- Closes one end of a carriage's drive housing and carries the support of a small wheel that runs on the deck.
- Datum: the housing's back lower corner, x across, z up. The housing end is 76 wide and 188 high, with 10 mm walls at z = 0, 88 and 178 that can take threads. Another cover begins at x = 76.
- A tyre turns 1 mm inside the housing's end plane: nothing may stand inward.
- Wheel support: a block 34 x 44 on the outer face, centred at x = 56, z = 100, with four M4 screws at ±12 and ±16. The wheel pushes up with 200 N, 80 mm out from the face.
- A carrier plate lies flat on the outer face. Its three M5 screws pass through to the housing at (8, 183), (8, 93) and (24, 93).
- Spatter and primer dust outside; 300 a year.

The wheel load sets the thickness. 200 N x 80 mm is 16 N m, which the block's two lower M4 screws hold with roughly 200 N each. A 6 mm plate gives them 6 mm of thread, ample in 6061-T6.

That thickness is needed only round the block and along the housing's walls. So two pockets, z = 13 to 77 and 123 to 175, are milled 3.5 deep from the inside and leave a 2.5 skin. The outer face stays flat for the carrier plate, and nothing reaches toward the tyre.

Four M4 screws at x = 20 and 69 go into the bottom and top walls. Their heads are sunk by 4, flush with the face, with 2 mm left beneath them. The carrier's screws get plain 5.5 holes, so they clamp the plate without relying on its threads. It is milled from flat bar.

CAD program (FreeCAD, mm):

```python
"""Front plate."""

import FreeCAD as App
import Part
from FreeCAD import Vector

CLEARANCE = {3: 3.4, 4: 4.5, 5: 5.5, 6: 6.6, 8: 9.0}
COUNTERBORE = {3: 6.0, 4: 7.5, 5: 9.0}
HOUSING_W = 76
HOUSING_H = 188
WALL_T = 10
DECK_Z = 88
END_T = 6
LOW_Z, MID_Z, TOP_Z = WALL_T / 2, DECK_Z + WALL_T / 2, HOUSING_H - WALL_T / 2
END_SCREWS = [(x, z) for x in (20, 69) for z in (LOW_Z, TOP_Z)]
CARRIER_SCREWS = [(8, TOP_Z), (8, MID_Z), (24, MID_Z)]
END_POCKET_X, END_POCKETS, END_SKIN = (10, 69), [(13, 77), (123, 175)], 2.5
GUIDE_X, GUIDE_Z = 56, 100
GUIDE_SCREWS = [(x, z) for x in (-12, 12) for z in (-16, 16)]
Y = Vector(0, 1, 0)


def block(x, y, z, r=0):
    """A box between the given limits; r rounds its edges along Y."""
    box = Part.makeBox(x[1] - x[0], y[1] - y[0], z[1] - z[0], Vector(x[0], y[0], z[0]))
    if r:
        box = box.makeFillet(r, [e for e in box.Edges if e.BoundBox.YLength > 0.1])
    return box


def hole(shape, points, way, d, depth):
    for p in points:
        shape = shape.cut(Part.makeCylinder(d / 2, depth, Vector(*p), way))
    return shape


def counterbored(shape, points, way, m, depth, sunk):
    shape = hole(shape, points, way, CLEARANCE[m], depth)
    return hole(shape, points, way, COUNTERBORE[m], sunk)


def end_plate():
    shape = block((0, HOUSING_W), (0, END_T), (0, HOUSING_H))
    for z in END_POCKETS:
        shape = shape.cut(block(END_POCKET_X, (0, END_T - END_SKIN), z, 6.5))
    shape = counterbored(shape, [(x, END_T, z) for x, z in END_SCREWS], Y * -1, 4, END_T, 4)
    return hole(shape, [(GUIDE_X + x, 0, GUIDE_Z + z) for x, z in GUIDE_SCREWS], Y, 4, END_T)


plate = end_plate()
plate = hole(plate, [(x, 0, z) for x, z in CARRIER_SCREWS], Y, CLEARANCE[5], END_T)

result = plate.removeSplitter()
Part.show(result)
```
